The speed valve of a small air gripper needs a housing that screws into the gripper's side and guides the valve needle. Datum: the outer face of the fitted sealing washer, which is 6.9 mm across and 0.6 thick; inward is negative.

The body has an M5 × 0.5 thread down to -6.85 and a flat bottom at -7.6. Air crosses the hole between -5.0 and -7.2, and at least a third of that must stay open.

The needle has an M3 thread, then a collar of 3.45 mm, 2.1 long, with a 2 × 0.8 O-ring. Fully open, the collar's outer face lies at -2.5, and the needle screws 1.43 further in. Pressure must never be able to blow it out. An M3 nut locks it from outside. Proof pressure is 0.7 MPa; 3,000 a year.

To keep the needle captive, it goes in from the inner end. A 3.5 mm gland, 3.6 deep, takes the collar; its shoulder at -2.5 stops the collar on the way out. Air pushes with only 0.7 × 9.6 = 6.7 N. With the needle screwed right in, the collar ends at -6.03, still inside the shank's end at -6.1, so the O-ring never leaves the gland. A 30° lead-in lets it enter uncut.

That shank leaves half of the air's crossing open.

Outside the gland, the M3 thread runs for 4.8 mm up through the head. The head is a 7 mm hexagon, just wide enough to cover the washer, and 2.3 high. Under it, a relief of 4.3 mm lets the M5 × 0.5 thread run out and the head pull down flat. The wall there is about 0.65 mm, so it wants gentle tightening.

Free-cutting brass from hexagon bar needs no milling for the flats. It is nickel plated.

The model, in build123d:

```python
"""Needle housing."""

import math
from build123d import *

M3 = (3, 0.5, 2.5)
M5_FINE = (5, 0.5, 4.5)
BREAK = 0.2  # broken edges
LEAD_ANGLE = 30  # lead-ins that a seal passes
HOUSING_AF = 7
HOUSING_H = 2.3
HOUSING_CROWN = 0.8
HOUSING_SHANK, HOUSING_RELIEF_D, HOUSING_RELIEF_W = 6.1, 4.3, 0.9
GLAND_D, GLAND_DEPTH = 3.5, 3.6


def tan(degrees):
    return math.tan(math.radians(degrees))


def half_section(*corners):
    """A sketch of (diameter, z) corners, to be revolved about Z."""
    with BuildSketch(Plane.XZ) as section:
        Polygon(*[(d / 2, z) for d, z in corners], align=None)
    return section.sketch


lead = (M5_FINE[0] - HOUSING_RELIEF_D) / 2
blank_d = HOUSING_AF + 2 * HOUSING_CROWN
section = half_section(
    (M3[0], HOUSING_H), (HOUSING_AF, HOUSING_H), (blank_d, HOUSING_H - HOUSING_CROWN), (blank_d, 0),
    (HOUSING_RELIEF_D, 0), (HOUSING_RELIEF_D, -HOUSING_RELIEF_W), (M5_FINE[0], -HOUSING_RELIEF_W),
    (M5_FINE[0], lead - HOUSING_SHANK), (HOUSING_RELIEF_D, -HOUSING_SHANK), (GLAND_D + BREAK, -HOUSING_SHANK),
    (GLAND_D, BREAK / 2 / tan(LEAD_ANGLE) - HOUSING_SHANK), (GLAND_D, GLAND_DEPTH - HOUSING_SHANK), (M3[0], GLAND_DEPTH - HOUSING_SHANK))
with BuildPart() as housing:
    revolve(section, Axis.Z)
    with BuildSketch():
        RegularPolygon(HOUSING_AF / 2, 6, major_radius=False)
    extrude(amount=HOUSING_SHANK, both=True, mode=Mode.INTERSECT)

result = housing.part
```
